Four of these guide the spring-loaded cover of a chip test socket through its 2.7 mm stroke, in 125 °C oven air and without grease, so 20,000 are needed a year. Measured down from the cover's flat top, which must stay flush, each sits in a reamed 4.5 mm hole in glass-filled resin with a 6 mm counterbore 0.8 deep, and takes a loader's pin in a 2.8 mm hole 4 mm deep. Lower down it slides in a reamed 3.2 mm bore of the base, which at rest runs from 8.5 to 15.7 mm and whose top comes up to 5.8 mm when the cover is pressed; an M2x4 screw, tightened from below to 0.2 N m, must bring its 4 mm head against the base at 15.7 mm, to stop the cover against a spring force of 0.8 N a corner.

Stainless 303 turns freely and needs no plating against rust in the oven, and a small round part in these numbers is bar work.

The length does a job: at 15.7 mm the screw seats on the stem's end, and its head meets the base exactly at the cover's rest height. The 5.8 mm rim takes the springs' push.

A heavy press fit could crack the resin, so the smooth shank is 4.52 mm, only 0.02 over its hole. A straight knurl 1.5 mm long, 4.58 mm over its crests, keeps the bushing from turning with the screw. I estimate it holds 0.34 N m when hot, still to be tested.

The shank ends 5.6 mm down, clear of the rising base. The pin's bore stops inside it, since in the 3.12 mm stem it would leave a wall of only 0.16 mm. The stem has 0.08 mm of play in its bore and an M2 thread 5 mm deep.

The model, in FreeCAD:

```python
"""Bushing. Its top is at z = 0. Its length sets the cover's rest height."""

from math import radians, tan

import FreeCAD as App
import Part
from FreeCAD import Vector

UNDER_Z = 4.5
TOP_Z = 24.5
STROKE = 2.7
BOSS_Z = 16
BOSS_PLAY = 0.2
RIM_D = 5.8
RIM_CHAMFER = 0.1
BORE_D, BORE_DEPTH, BORE_CHAMFER, DRILL_POINT = 2.8, 4, 0.2, 140  # for the loader's pins
RIM_T, SHANK_HOLE, STEM_HOLE, LEAD_IN, LEAD_IN_L = 0.8, 4.5, 3.2, 0.15, 0.4
SHANK_D, STEM_D = SHANK_HOLE + 0.02, STEM_HOLE - 0.08  # press and running fit in reamed holes
SHANK_Z = BOSS_Z + STROKE + BOSS_PLAY
KNURL_D = SHANK_HOLE + 0.08
KNURL_L = 1.5
KNURL_RAMP = 0.1
NECK_L = 1
SCREW_D = 2
HEAD_H = 1.6
SCREW_Z = UNDER_Z + HEAD_H + STROKE
TAP_DRILL, TAP_DEPTH, DRILL_DEPTH, TAP_CHAMFER = 1.6, 5, 6.2, 0.1


def drilled(diameter, depth, z, way):
    """Half the section of a blind hole's end: the rim of its cone, then the point."""
    return [(diameter / 2, z + way * depth), (0, z + way * (depth + diameter / 2 / tan(radians(DRILL_POINT / 2))))]


knurl, shoulder, end = -RIM_T - NECK_L, SHANK_Z - TOP_Z, SCREW_Z - TOP_Z
section = [*drilled(BORE_D, BORE_DEPTH, 0, -1)[::-1], (BORE_D / 2, -BORE_CHAMFER), (BORE_D / 2 + BORE_CHAMFER, 0),
           (RIM_D / 2 - RIM_CHAMFER, 0), (RIM_D / 2, -RIM_CHAMFER), (RIM_D / 2, -RIM_T),
           (SHANK_D / 2, -RIM_T), (SHANK_D / 2, knurl + KNURL_RAMP), (KNURL_D / 2, knurl),
           (KNURL_D / 2, knurl - KNURL_L), (SHANK_D / 2, knurl - KNURL_L - KNURL_RAMP),
           (SHANK_D / 2, shoulder + LEAD_IN_L), (SHANK_D / 2 - LEAD_IN, shoulder),
           (STEM_D / 2, shoulder), (STEM_D / 2, end + LEAD_IN_L), (STEM_D / 2 - LEAD_IN, end),
           (SCREW_D / 2 + TAP_CHAMFER, end), (SCREW_D / 2, end + TAP_CHAMFER), (SCREW_D / 2, end + TAP_DEPTH),
           (TAP_DRILL / 2, end + TAP_DEPTH), *drilled(TAP_DRILL, DRILL_DEPTH, end, 1)]
outline = Part.makePolygon([Vector(x, 0, z) for x, z in section + section[:1]])
bushing = Part.Face(outline).revolve(Vector(0, 0, 0), Vector(0, 0, 1), 360)

result = bushing
Part.show(result)
```
